Cool outer skin for a fireplace stove: top and both sides, lowered over the finished body. 1,500 a year. x from the centre, y from the front edge, z from the hearth.

- Masonry opening: 737 x 625.
- Base and top guides end at x ±341; guides' top z 599. ST4.8 screws at y 34, 173, 316, 473; z 10 and 590.
- Back panel, to y 525: screws at y 514; z 66, 227, 388, 549. Heel radius 30.
- Flue collar: 160 diameter, y 383; three bracket screws at 111 radius, straight ahead and ±36°.
- Levelling nuts beside the base: y 440, z 6–17.
- Surround: M5 clinch nuts at y 33, z 166 and 470.
- Outside-air adapter, either side: 142 x 50 at y 302, z 70; screws 157 x 45.
- Mains cord: 22 mm slit grommet, y 27, z 50.
- Left: box screws at y 79 and 119, z 91.
- Right: latch bolts at y 86 and 112, z 325, need spanner access. Access cover's ST4.8 screws: y 51, z 265 and 385.

Lowering it over the body calls for an open bottom and back, so it is a single U of 1 mm galvanised DX51D, 684 wide, 600 high and 525 deep. It stays cool enough for zinc and needs no paint. Laser cutting makes all the holes in the flat blank before two bends.

Clearance holes for the side screws are 5.5 mm, and the flue hole is 162 mm, 1 mm clear of the collar all round. Notches 18 mm wide and 20 mm high let the sides drop past the levelling nuts and their welds. The lower rear corners follow the back panel's 30 mm heel.

Both sides have an outside-air knockout: a 3 mm slit outline held by two bridges, so unused ones stay in place. They don't seal: each slit leaves 1,107 mm² open, and aluminium foil tape must cover it where no adapter is fitted. The cord hole opens to the front edge by a 14 mm slot, so a cord with moulded plugs can enter. On the right a hatch 64.5 x 100 mm gives a spanner room at the latch bolts.

The model, in FreeCAD:

```python
"""Jacket."""

import math

import FreeCAD as App
import Part
from FreeCAD import Vector

SIDES = (-1, 1)
SKIN = 1
CLEAR, PILOT = 5.5, 3.8  # clearance and pilot holes for ST4.8 screws
JACKET_X, DEPTH, HEIGHT, HEEL_R = 342, 525, 600, 30
SCREW_YS = (34, 173, 316, 473)
SCREW_EDGE = 10
TOP_SCREWS, BASE_SCREWS = ([(y, z) for y in SCREW_YS] for z in (HEIGHT - SCREW_EDGE, SCREW_EDGE))
BACK_SCREWS = [(514, 66 + 161 * i) for i in range(4)]
FLUE_Y = 383
TOP_HOLES = [(s * 286, 81 + 178 * i) for s in SIDES for i in range(3)] + [(-111, FLUE_Y), (111, FLUE_Y), (0, 239), (0, 75)]
BRACKET_ANGLES, BRACKET_R, BRACKET_SCREW = (-126, -90, -54), 81, 30
KNOCKOUT_AT, KNOCKOUT, ADAPTER_HOLES = (302, 70), (142, 50), (157, 45)
COVER_AT = (40, 325)
COVER_SCREWS = [(11, -60), (11, 60)]
HATCH = (18, 82.5, 100)
CORD_Y, CORD_Z, CORD_D = 27, 50, 22  # way out for the detachable cord
LEVEL_Y = 440
LEVEL_Z = 6
STRIP_BOLT_Y = 33
STRIP_BOLT_ZS = (166, 470)
JUNCTION_Y = 99
JUNCTION_Z = 54
JUNCTION = (28, 70, 56)
JUNCTION_SCREWS = [(JUNCTION_Y + s * 20, JUNCTION_Z + JUNCTION[2] / 2 + 9) for s in SIDES]


def block(half_width, height, r):
    """Block as deep as the jacket, with its two long top edges rounded."""
    box = Part.makeBox(2 * half_width, DEPTH, height, Vector(-half_width, 0, 0))
    edges = [e for e in box.Edges if e.CenterOfMass.z > height - 0.1 and abs(e.CenterOfMass.x) > half_width - 0.1]
    return box.makeFillet(r, edges)


def drill(y, z, r, x1=-JACKET_X, x2=JACKET_X):
    """Round bar along X, from x1 to x2."""
    return Part.makeCylinder(r, x2 - x1, Vector(x1, y, z), Vector(1, 0, 0))


def bar(y, z, width, height, x1=-JACKET_X, x2=JACKET_X):
    """Rectangular bar along X, from x1 to x2, centred on y and z."""
    return Part.makeBox(x2 - x1, width, height, Vector(x1, y - width / 2, z - height / 2))


jacket = block(JACKET_X, HEIGHT, 2 + SKIN).cut(block(JACKET_X - SKIN, HEIGHT - SKIN, 2))
heels = [e for e in jacket.Edges if e.CenterOfMass.y > DEPTH - 0.1 and e.CenterOfMass.z < 0.1]
jacket = jacket.makeFillet(HEEL_R, heels)

# both sides
knockout = (  # a slit with two bridges
    bar(*KNOCKOUT_AT, *KNOCKOUT)
    .cut(bar(*KNOCKOUT_AT, KNOCKOUT[0] - 6, KNOCKOUT[1] - 6))
    .cut(bar(*KNOCKOUT_AT, KNOCKOUT[0], 1.5))
)
adapter_holes = [
    drill(KNOCKOUT_AT[0] + s * ADAPTER_HOLES[0] / 2, KNOCKOUT_AT[1] + t * ADAPTER_HOLES[1] / 2, PILOT / 2)
    for s in SIDES
    for t in SIDES
]
screws = [drill(y, z, CLEAR / 2) for y, z in TOP_SCREWS + BASE_SCREWS + BACK_SCREWS]
strip_bolts = [drill(STRIP_BOLT_Y, z, 3.2) for z in STRIP_BOLT_ZS]
cord = drill(CORD_Y, CORD_Z, CORD_D / 2)
cord_slot = bar(CORD_Y / 2, CORD_Z, CORD_Y, 14)
level = bar(LEVEL_Y, 0, 18, 2 * (LEVEL_Z + 14))  # with room for the nut's weld
for tool in [knockout, *adapter_holes, *screws, *strip_bolts, cord, cord_slot, level]:
    jacket = jacket.cut(tool)

# hatch to the latch bolts
hatch = bar(COVER_AT[0] + (HATCH[0] + HATCH[1]) / 2, COVER_AT[1], HATCH[1] - HATCH[0], HATCH[2], x1=0)
cover_screws = [drill(COVER_AT[0] + y, COVER_AT[1] + z, PILOT / 2, x1=0) for y, z in COVER_SCREWS]
junction_screws = [drill(y, z, CLEAR / 2, x2=0) for y, z in JUNCTION_SCREWS]
for tool in [hatch, *cover_screws, *junction_screws]:
    jacket = jacket.cut(tool)

top_holes = [Part.makeCylinder(2, HEIGHT, Vector(x, y, 0)) for x, y in TOP_HOLES]
flue = Part.makeCylinder(BRACKET_R, HEIGHT, Vector(0, FLUE_Y, 0))
bracket_r = BRACKET_R + BRACKET_SCREW
bracket_screws = [
    Part.makeCylinder(
        PILOT / 2,
        HEIGHT,
        Vector(bracket_r * math.cos(math.radians(a)), FLUE_Y + bracket_r * math.sin(math.radians(a)), 0),
    )
    for a in BRACKET_ANGLES
]
for tool in [*top_holes, flue, *bracket_screws]:
    jacket = jacket.cut(tool)

result = jacket.removeSplitter()
Part.show(result)
```
